Three of these gears share the load in each rear final drive of a small tractor. Each runs between a sun of 18 teeth and a fixed ring of 72, both module 3 with a 20° pressure angle, and its centre lies 67.5 mm from the sun's. It turns on a hardened 30 mm pin, between two steel faces 38.4 mm apart; the sun's teeth are 38 mm long. At worst the sun brings 1,000 Nm, in either direction, from motor or brake. The gear turns on its pin at up to about 180 rpm, in splash oil. Sixty a year.

Sun and ring leave room for (72 − 18) / 2 = 27 teeth, 87 mm over the tips. A width of 38 mm uses the sun's full tooth length and leaves 0.4 mm of end float.

Each mesh carries 1,000 / (3 × 0.027) = 12.3 kN. The teeth bend both ways in every turn, at about 12,300 / (38 × 3 × 0.35) = 310 MPa. That calls for a hard case on a tough core, so the gear is turned and hobbed from 16MnCr5 and then case-hardened.

The pin sees both mesh forces, nearly 25 kN, at low speed. A full-length drawn-cup needle bearing, 30 × 37 × 38 mm, fits that load into little height. The gear's bore is therefore a plain 37 mm, in which the cup is pressed. Hardening distorts it by more than that fit allows, so it is ground afterwards, to N6 (36.972 to 36.988 mm). Over 18 mm of steel remains between bore and tooth roots, so the rim stays round under load. Small chamfers at the bore lead the cup in.

The part in CadQuery (millimetres):

```python
"""Rear planet. Z is the gear's own axis, counted outward from the tractor's middle, so the gear lies from 165 to 203."""

import math
import cadquery as cq

LEAD = 0.8
REAR_PLANET = 3, 27  # module, count
BACKLASH = 0.12
PRESSURE_ANGLE = 20


def tip(teeth):
    module, count = teeth
    return module * (count + 2)


REAR_PLANET_GEAR = 165, (tip(REAR_PLANET), 203)


def polar(r, angle):
    return r * math.cos(angle), r * math.sin(angle)


def toothed(workplane, teeth, thinner=BACKLASH, addendum=1, dedendum=1.25):
    """Involute outline with a tooth on +X."""
    m, count = teeth
    pitch, alpha = m * count / 2, math.radians(PRESSURE_ANGLE)
    base, top, root = pitch * math.cos(alpha), pitch + addendum * m, pitch - dedendum * m
    start = max(base, root)
    flank = []
    for r in (start, start + 0.42 * (top - start), top):
        a = math.acos(base / r)
        flank.append((r, (math.pi * m / 2 - thinner) / (2 * pitch) + math.tan(alpha) - alpha - math.tan(a) + a))
    (_, foot), (middle, waist), (_, crest) = flank
    step = math.tau / count

    outline = workplane.moveTo(*polar(root, -foot))
    for k in range(count):
        mid = k * step
        if root < start:
            outline = outline.lineTo(*polar(start, mid - foot))
        outline = (
            outline
            .threePointArc(polar(middle, mid - waist), polar(top, mid - crest))
            .threePointArc(polar(top, mid), polar(top, mid + crest))
            .threePointArc(polar(middle, mid + waist), polar(start, mid + foot))
        )
        if root < start:
            outline = outline.lineTo(*polar(root, mid + foot))
        outline = outline.threePointArc(polar(root, mid + step / 2), polar(root, mid + step - foot))
    return outline.close()


low, (diameter, high) = REAR_PLANET_GEAR
teeth = REAR_PLANET
bore = 37

blank = (
    cq.Workplane("XY", origin=(0, 0, low))
    .circle(diameter / 2)
    .circle(bore / 2)
    .extrude(high - low)
    .edges("%CIRCLE")
    .chamfer(LEAD)
)

# The outline reaches past the blank, which leaves the tips at the blank's own diameter.
gear = toothed(cq.Workplane("XY", origin=(0, 0, low)), teeth, addendum=1.05).extrude(high - low)

result = blank.intersect(gear)
```
